Two of these carry a range's glass lid, one at each side; 120,000 a year. Ideally both sides use one piece.

Datum: the lid's pivot axis, lid shut. The lid's rear rail is an aluminium channel round the glass's edge, 14 mm deep and 8.6 mm high outside, parallel to the axis. Its near face is 17 mm in front of the axis and its mid-height 4 mm above. It will be bonded in with silicone. A bought torque hinge goes in from the outer end: a 20 mm knurled sleeve, 30 mm long, to be pressed in, then a 19.3 mm spring tube, 80 mm long. The sleeve's key is 4 mm wide, reaches 11.5 mm from the axis, and points forward, 18 degrees above level.

Between the flue's mouth and the hinge post there are 232 mm along the axis. Each leaf bears half the lid's 11.5 N m; the hinge returns up to 7 N m. Open, the lid's rear rail stops against a horn on each hinge post, 18 to 26 mm from the axis and just outside the leaf; there the lid must bear a push of 50 N at its front edge, 551 mm from the axis. Cooking heat and grease reach it.

Everything here runs parallel to the axis, so an aluminium extrusion gives the whole shape at once. It is 6063-T6, sawn to 218 mm, reamed and powder coated, with bore and keyway plugged, since powder would close the key's 0.1 mm of play.

A 24 mm barrel holds the hinge. Its 19.7 mm bore clears the spring tube. The first 32 mm at both ends are reamed to 20 mm for the sleeve, so the same leaf serves left and right. The keyway points into the thick root between barrel and jaw, since the barrel's own wall is only about 2 mm.

The jaw is 9.1 mm high inside and 14.6 mm deep. That leaves 0.25 mm of silicone above and below the rail, and the jaw's shape, not the bond, takes the lid's moment. Spread along 218 mm, the hinge's 7 N m presses each 2.05 mm lip with about 3.4 N per mm, some 12 mm from its root: roughly 60 MPa. The push on the open lid is harder on them. If the horns bear at the rail's near edge, each takes 25 N x 551 / 18 = 765 N, and each leaf holds the rail back with 740 N. That pull passes through the axis, so the upper lip gets about 1550 N near its tip, and the lower 2290 N near its root. Spread along the leaf, the upper lip's 7.1 N per mm makes roughly 120 MPa, against a yield of 170. The leaf's outer end, next to the horn, takes more than this mean; a sample lid must show that the jaw doesn't spread there. Only the silicone keeps the rail from sliding out.

The part in CadQuery (millimetres):

```python
"""Lid leaf."""

import cadquery as cq

GLASS_T = 4
LID_Y = (-20, -548)
LID_Z = 2
LEAF_X = (130, 348)
STRIP_H = 8.6
BARREL_D = 24
LEAF_PORT = 19.7
BRAKE_D = 20
BRAKE_L = 30
KEY = (4, 11.5)
KEY_TURN = 162
BED = 0.25

half = (LEAF_X[1] - LEAF_X[0]) / 2


def section_lid_leaf():
    """A barrel for the torque hinge (BRAKE in the names), with a keyway, and a jaw that takes the lid's rear rail."""
    middle, jaw = LID_Z + GLASS_T / 2, STRIP_H + 4.6
    barrel = cq.Workplane("YZ").circle(BARREL_D / 2).extrude(half, both=True)
    jaws = (
        cq.Workplane("YZ")
        .center(LID_Y[0] + 2.5, middle)
        .rect(28, jaw)
        .extrude(half, both=True)
    )
    rail = (
        cq.Workplane("YZ")
        .center(LID_Y[0] - 7, middle)
        .rect(20.2, STRIP_H + 2 * BED)
        .extrude(half, both=True)
    )
    port = cq.Workplane("YZ").circle(LEAF_PORT / 2).extrude(half, both=True)
    keyway = (
        cq.Workplane("YZ")
        .center((KEY[1] + 0.3) / 2, 0)
        .rect(KEY[1] + 0.3, KEY[0] + 0.1)
        .extrude(half, both=True)
        .edges("|X")
        .fillet(0.4)
        .rotate((0, 0, 0), (1, 0, 0), KEY_TURN)
    )
    return (
        barrel.union(jaws)
        .cut(rail)
        .edges("|X")
        .filter(lambda e: e.Center().y < 0)
        .fillet(0.6)
        .cut(port)
        .cut(keyway)
    )


result = section_lid_leaf()
for x in (-half, half):
    result = result.cut(
        cq.Workplane("YZ", origin=(x, 0, 0))
        .circle(BRAKE_D / 2)
        .extrude(BRAKE_L + 2, both=True)
    )
```
